Inner race of a conveyor roller's ball bearing. It stands still on the axle while balls and shell run round it. Distances are outward from its inner end face, which is fixed at 0.

- Balls: eleven of 3.969 mm, centres at 3.98 mm, on a 15 mm circle when pressed outward. Allow 0.25 mm of play on the diameter. The balls alone hold the part endwise.
- Turning parts around it have holes of 14 mm (0 to 1.2 mm), 13.7 mm (1.2 to 2 mm) and 13.7 mm near 7 mm.
- Axle: 6.35 mm round, sliding freely. Under load it tilts by about 1.1 degrees.
- At 0, either axle ears 9 mm across or a spring of 7.0 to 8.6 mm diameter pushes outward, up to 15 N.
- The side rail is at 15.9 mm; stay 1 to 2 mm clear.
- Load 125 N radial, possibly on one ball.
- Dry rooms; 200,000 a year.

Half-inch bright bar, 12.7 mm, passes the 13.7 mm holes with a 0.5 mm gap, so the outside needs no turning. Free-cutting steel suits the quantity, and case-hardening gives the groove a surface for the balls. Bore and groove are cut in one chucking so that they run true to each other.

The groove has a 2.3 mm radius, slightly open to the ball, and a root diameter of 10.78 mm. A ball pressed outward clears it by 0.125 mm, which is the 0.25 mm of play asked for. Its sides hold the hub endwise.

The bore is 6.6 mm. Over 13.2 mm of straight length, 0.25 mm of play allows about 1.1 degrees, as much as the axle tilts. The wall under the groove is still 2.1 mm.

A length of 14.3 mm leaves 1.6 mm to the rail. The inner mouth has only a 0.4 mm chamfer, opening to 7.4 mm, so ears and spring still find a face. The nose has 0.7 mm.

The model, in build123d:

```python
"""Hub."""

from build123d import *

INCH = 25.4
BETWEEN_FRAMES = 16 * INCH
RAIL_GAP = 1.6  # hub nose to side rail
OVER_HUBS = BETWEEN_FRAMES - 2 * RAIL_GAP
TUBE_L = 392
BALL_D = 3.969
BALL_CIRCLE = 15
BALL_PLAY = 0.25  # on the diameter and before plating, as the tracks are unground
TRACK_R = 2.3
TRACK_OFFSET = TRACK_R - BALL_D / 2
GROOVE_CIRCLE = BALL_CIRCLE + 2 * TRACK_OFFSET - BALL_PLAY  # through the centres of the groove's two arcs in a lengthwise section
SHEET = 1.2
HOUSING_H = 9.9
WASHER_T = 0.8
RACE_Z = SHEET + WASHER_T  # above the housing's underside
HUB_D, HUB_EDGE, NOSE_CHAMFER = 0.5 * INCH, 0.4, 0.7
HUB_L, HUB_BORE, BACK_CHAMFER = 14.3, 6.6, 0.4
HOUSING_AT = TUBE_L / 2 + SHEET - HOUSING_H
BALLS_AT = HOUSING_AT + RACE_Z + BALL_D / 2
HUB_AT = OVER_HUBS / 2 - HUB_L
GROOVE_Z = BALLS_AT - HUB_AT

with BuildPart() as hub:
    Cylinder(HUB_D / 2, HUB_L, align=(Align.CENTER, Align.CENTER, Align.MIN))
    chamfer(hub.edges().filter_by(GeomType.CIRCLE), HUB_EDGE)
    Hole(HUB_BORE / 2)
    back, nose = hub.edges().filter_by(GeomType.CIRCLE).group_by(SortBy.RADIUS)[0].sort_by(Axis.Z)
    chamfer(back, BACK_CHAMFER)
    chamfer(nose, NOSE_CHAMFER)
    with Locations((0, 0, GROOVE_Z)):
        Torus(GROOVE_CIRCLE / 2, TRACK_R, mode=Mode.SUBTRACT)  # ball groove

result = hub.part
```
